- We need 20,000 a year of the plate that fixes every axis of a servo's gear train.
- Datum: case centre, z = 0 on the middle case's top face, x toward the output.
- The cover's recess, 39.4 x 18.4 x 1.1 mm, locates and clamps it; 2 mm screws pass at (±18.4, ±7.9).
- What hangs below z = 0 enters the middle case's opening: 17.6 mm wide from x = -4.2 to 16.3, then 14.2 mm wide to x = 19.3. The motor's cradle, 17.9 mm across, stands in it.
- Motor from below at (-9.65, 0): can 15.5 mm, face at z = 5.2, nose 5 x 0.9 mm, M1.6 threads at y = ±5.
- Two bushes with 3.2 mm shanks, 1.2 and 2.2 mm long: flange undersides at z = 6.5 at (-4.39, 3.48), and z = 2.1 at (1.53, 2.54).
- Output at (11, 0): bearing bore 6 mm, z 2.6 to 5.1, up to 240 N sideways.
- Output's lug: radius 5.35 to 7.05 mm, 24 degrees wide, underside z = 1.0; the wheel above it has its underside at z = 2.8. Stop it at ±90 degrees from +x under 0.88 N m.
- Potentiometer from below: nose 4 mm, face z = -0.7, screw ears 6.7 mm either side, upper faces z = -4.3.
- A circuit board is pressed upward; its top belongs at z = -7.3.
- Gear backlash is only 0.035 mm.

So many levels in one plate call for a moulding, in glass-filled nylon. A 0.1 mm moulding error on a gear centre would use up 0.07 mm of backlash, so the 39.38 x 18.38 mm rim and the seats of all axes are milled in one set-up.

A tower 1 mm thick on top takes the motor's nose and screws. The bearing sits on a 5.99 mm spigot, bored 4.02 mm, and the same bore centres the potentiometer. With 240 N acting 1.25 mm above its root, the spigot sees about 18 MPa.

The lug runs in a groove 0.4 mm deep and meets the ends of a raised land. There 142 N on 2.6 mm² is 54 MPa.

Below, a 0.7 mm plinth stiffens the 1.2 mm plate under the output. Two posts take the potentiometer's screws. Four legs reach the board, and rails between them stiffen the long sides.

The model, in build123d:

```python
"""Gear deck. Carries motor, potentiometer, axles and the lower bearing.

Here z = 0 is the underside of the servo; the brief's z = 0 lies at SEAM, 11.6 mm higher.
"""

import math
from collections import namedtuple
from build123d import *

LENGTH = 41
WIDTH = 20
BASE_H, BAND_H = 2.6, 9  # bottom cover, aluminium middle case
SEAM = BASE_H + BAND_H
WALL, DRAFT, INSIDE_R = 1.2, 0.5, 0.4
SCREW_X, SCREW_Y = 18.4, 7.9
SCREW_HOLE = 2.2
CORNERS = [(sx * SCREW_X, sy * SCREW_Y) for sx in (-1, 1) for sy in (-1, 1)]
SKIRT = 0.8
REGISTER_PLAY = 0.02
REBATE_L, REBATE_W = LENGTH - 2 * SKIRT, WIDTH - 2 * SKIRT
BAY_END = 16.3
Mesh = namedtuple("Mesh", "module pinion wheel shift backlash")
MESHES = [Mesh(0.3, 11, 31, 0.4, 0.08), *[Mesh(0.3, 11, 29, 0.4, backlash) for backlash in (0.06, 0.04, 0.035)], Mesh(0.4, 10, 39, 0.4, 0.035)]
CENTRES = [m.module * (m.pinion + m.wheel) / 2 for m in MESHES]
Stage = namedtuple("Stage", "z free width stub bore")
STAGES = {1: Stage(22.2, 1.6, 0.8, 3.5, 1.53), 2: Stage(20.6, 1.9, 1, 3.5, 1.53), 3: Stage(18.4, 2.5, 1.3, 3.5, 1.53), 4: Stage(14, 4.6, 2, 4.2, 1.52)}
PRESS = 0.02


def step(start, distance, angle):
    return start[0] + distance * math.cos(math.radians(angle)), start[1] + distance * math.sin(math.radians(angle))


OUTPUT = (11, 0)
INNER = step(OUTPUT, CENTRES[4], 165)
OUTER = step(INNER, CENTRES[1], 171)
MOTOR = (OUTER[0] - math.sqrt(CENTRES[0] ** 2 - OUTER[1] ** 2), 0)
OUTPUT_Z = 14.4
LUG_INNER = 5.35
LUG_OUTER = 7.05
LUG_ARC = 24
TRAVEL = 90
Bearing = namedtuple("Bearing", "bore race outside width z")
UPPER = Bearing(6, 8, 10, 2.5, 24.1)
LOWER = UPPER._replace(z=14.2)
SPIGOT_D = LOWER.bore - 0.01
MOTOR_Z = 16.8
MOTOR_NOSE_D = 5
MOTOR_SCREW_Y = 5
DECK_T, TOWER_T, TOWER_WALL, TOWER_BORE, FIT = 1.2, 1, 0.8, 15.7, 0.1
DECK_TOP, TOWER_TOP, TOWER_R = SEAM + DECK_T, MOTOR_Z + TOWER_T, TOWER_BORE / 2 + TOWER_WALL + 0.07
BUSH_D = 3.2
BUSH_FLANGE = 0.3
LONG_BUSH = 2.2
BUSH_SEAT_D, NOSE_SEAT_D, SEAT_D, SEAT_FLOOR = BUSH_D - PRESS, MOTOR_NOSE_D + 0.02, 4.8, 0.8
OUTER_SEAT, INNER_SEAT = STAGES[3].z - BUSH_FLANGE, STAGES[4].z - BUSH_FLANGE
OUTER_FOOT, INNER_FOOT = MOTOR_Z, INNER_SEAT - LONG_BUSH - 0.2  # the outer axle stands on the face of the motor
HUB_TOP, SHOULDER_D, SPIGOT_TOP = LOWER.z - 0.4, 7, LOWER.z + LOWER.width - 0.1
LAND_INNER, LAND_TOP, STOP_ANGLE = LUG_INNER - 0.2, OUTPUT_Z - 0.25, TRAVEL + LUG_ARC / 2
GROOVE_OUTER, GROOVE_DEPTH = LUG_OUTER + 0.25, 0.4
PLINTH_T, PLINTH_START, PLINTH_NOSE_W = 0.7, 4.2, 13.2
LEG_XS, LEG_L, LEG_T, RAIL_H = (-0.5, 14.6), 2, 0.9, 2.2
SMALL_HOLE, SMALL_PILOT, POT_POST_D = 1.8, 1.3, 3.3
POT_Z = SEAM - PLINTH_T
POT_H = 4.4
POT_EAR_Y = 6.7
POT_EAR_T = 0.8
POT_NOSE_D = 4
POT_SCREW_L = 5
POT_SEAT_D = POT_NOSE_D + 0.02  # the bore of the bearing's spigot centres the nose
BOARD_Z = 3.3
BOARD_T = 1
BOARD_TOP = BOARD_Z + BOARD_T
MIN = (Align.CENTER, Align.CENTER, Align.MIN)


def level(z):
    return Plane.XY.offset(z)


def corner_squares(radius):
    """Four rounded squares that fill the corners of the case up to radius from the screws."""
    with BuildSketch() as squares:
        with Locations(*[(x + math.copysign(3, x), y + math.copysign(3, y)) for x, y in CORNERS]):
            RectangleRounded(2 * radius + 6, 2 * radius + 6, radius)
    return squares.sketch


def sector(inner, outer, middle, arc):
    """Part of a ring about the origin, arc degrees long."""
    with BuildSketch() as part:
        with BuildLine():
            inside, outside = (CenterArc((0, 0), radius, middle - arc / 2, arc) for radius in (inner, outer))
            Line(inside @ 0, outside @ 0)
            Line(inside @ 1, outside @ 1)
        make_face()
    return part.sketch


def deck_outline(stock=0):
    """The rim fits the cover's rebate; the corners reach under its posts, up to the screws."""
    with BuildSketch() as outline:
        Rectangle(REBATE_L - REGISTER_PLAY + 2 * stock, REBATE_W - REGISTER_PLAY + 2 * stock)
        add(corner_squares(SCREW_HOLE / 2), mode=Mode.SUBTRACT)
    return outline.sketch


inside_x, inside_y, groove_floor = LENGTH / 2 - WALL - FIT, WIDTH / 2 - WALL - FIT, DECK_TOP - GROOVE_DEPTH
with BuildPart() as deck:
    with BuildSketch(level(SEAM)):
        add(deck_outline())
    extrude(amount=DECK_T)
    with BuildSketch(level(SEAM)):  # plinth: it stiffens the plate under the output
        with Locations((PLINTH_START, 0)):
            RectangleRounded(BAY_END - 2 * FIT - PLINTH_START, 2 * (inside_y - FIT), INSIDE_R, align=(Align.MIN, Align.CENTER))
            RectangleRounded(inside_x - FIT - PLINTH_START, PLINTH_NOSE_W, INSIDE_R, align=(Align.MIN, Align.CENTER))
    extrude(amount=-PLINTH_T)
    with BuildSketch(level(DECK_TOP)):  # tower over the motor
        with Locations(MOTOR):
            Circle(TOWER_R)
    extrude(amount=TOWER_TOP - DECK_TOP, taper=DRAFT)
    with BuildSketch(level(DECK_TOP)):  # land, whose ends stop the lug
        with Locations(OUTPUT):
            add(sector(LAND_INNER, LUG_OUTER, 180, 360 - 2 * STOP_ANGLE))
    extrude(amount=LAND_TOP - DECK_TOP)
    with BuildSketch(level(groove_floor)):  # the lug's groove
        with Locations(OUTPUT):
            add(sector(LAND_INNER, GROOVE_OUTER, 0, 2 * STOP_ANGLE))
    extrude(amount=GROOVE_DEPTH, mode=Mode.SUBTRACT)
    with Locations((*INNER, DECK_TOP)):  # seats of the bushes
        Cylinder(SEAT_D / 2 + 0.6, INNER_SEAT - DECK_TOP, align=MIN)
    with Locations((*INNER, INNER_FOOT - SEAT_FLOOR)):
        Cylinder(SEAT_D / 2, LONG_BUSH, align=MIN)
    with Locations((*OUTER, TOWER_TOP)):
        Cylinder(SEAT_D / 2 - 0.1, OUTER_SEAT - TOWER_TOP, align=MIN)
    with Locations((*OUTPUT, groove_floor)):  # hub, shoulder and spigot of the lower bearing
        Cylinder(LAND_INNER, HUB_TOP - groove_floor, align=MIN)
        Cylinder(SHOULDER_D / 2, LOWER.z - groove_floor, align=MIN)
        Cylinder(SPIGOT_D / 2, SPIGOT_TOP - groove_floor, align=MIN)
    chamfer(deck.edges().filter_by_position(Axis.Z, SPIGOT_TOP - 0.01, SPIGOT_TOP + 0.01), 0.3)
    with BuildSketch(level(POT_Z)):  # posts for the potentiometer
        with Locations((OUTPUT[0], POT_EAR_Y), (OUTPUT[0], -POT_EAR_Y)):
            Circle(POT_POST_D / 2)
    extrude(amount=POT_EAR_T - POT_H, taper=DRAFT)
    with BuildSketch(level(SEAM)):  # legs: they plug into the middle case, and the board is pressed up against them
        with Locations(*[(x, side * (inside_y - LEG_T / 2 - 0.05)) for x in LEG_XS for side in (-1, 1)]):
            Rectangle(LEG_L, LEG_T + 0.1)
    extrude(amount=BOARD_TOP - SEAM, taper=DRAFT)
    with BuildSketch(level(SEAM)):  # rails between the legs: they stiffen the plate, and are its grip on the mill
        with Locations(*[(sum(LEG_XS) / 2, side * (inside_y - LEG_T / 2 - 0.05)) for side in (-1, 1)]):
            Rectangle(LEG_XS[1] - LEG_XS[0], LEG_T + 0.1)
    extrude(amount=-RAIL_H, taper=DRAFT)
    with Locations((*MOTOR, SEAM)):
        Cone(TOWER_BORE / 2 + 0.05, TOWER_BORE / 2, MOTOR_Z - SEAM, align=MIN, mode=Mode.SUBTRACT)
        Cylinder(NOSE_SEAT_D / 2, TOWER_TOP - SEAM, align=MIN, mode=Mode.SUBTRACT)
        with Locations((0, MOTOR_SCREW_Y), (0, -MOTOR_SCREW_Y)):
            Cylinder(SMALL_HOLE / 2, TOWER_TOP - SEAM, align=MIN, mode=Mode.SUBTRACT)
    for axle, seat, foot in ((OUTER, OUTER_SEAT, OUTER_FOOT), (INNER, INNER_SEAT, INNER_FOOT)):
        with Locations((*axle, foot)):
            Cylinder(BUSH_SEAT_D / 2, seat - foot, align=MIN, mode=Mode.SUBTRACT)
    with Locations((*OUTPUT, POT_Z)):
        Cylinder(POT_SEAT_D / 2, SPIGOT_TOP - POT_Z, align=MIN, mode=Mode.SUBTRACT)
        Cone(POT_SEAT_D / 2 + 0.3, POT_SEAT_D / 2, 0.3, align=MIN, mode=Mode.SUBTRACT)
        with Locations((0, POT_EAR_Y, POT_EAR_T - POT_H), (0, -POT_EAR_Y, POT_EAR_T - POT_H)):
            Cone(SMALL_PILOT / 2 + 0.04, SMALL_PILOT / 2 - 0.04, POT_SCREW_L - POT_EAR_T + 0.5, align=MIN, mode=Mode.SUBTRACT)

result = deck.part
```
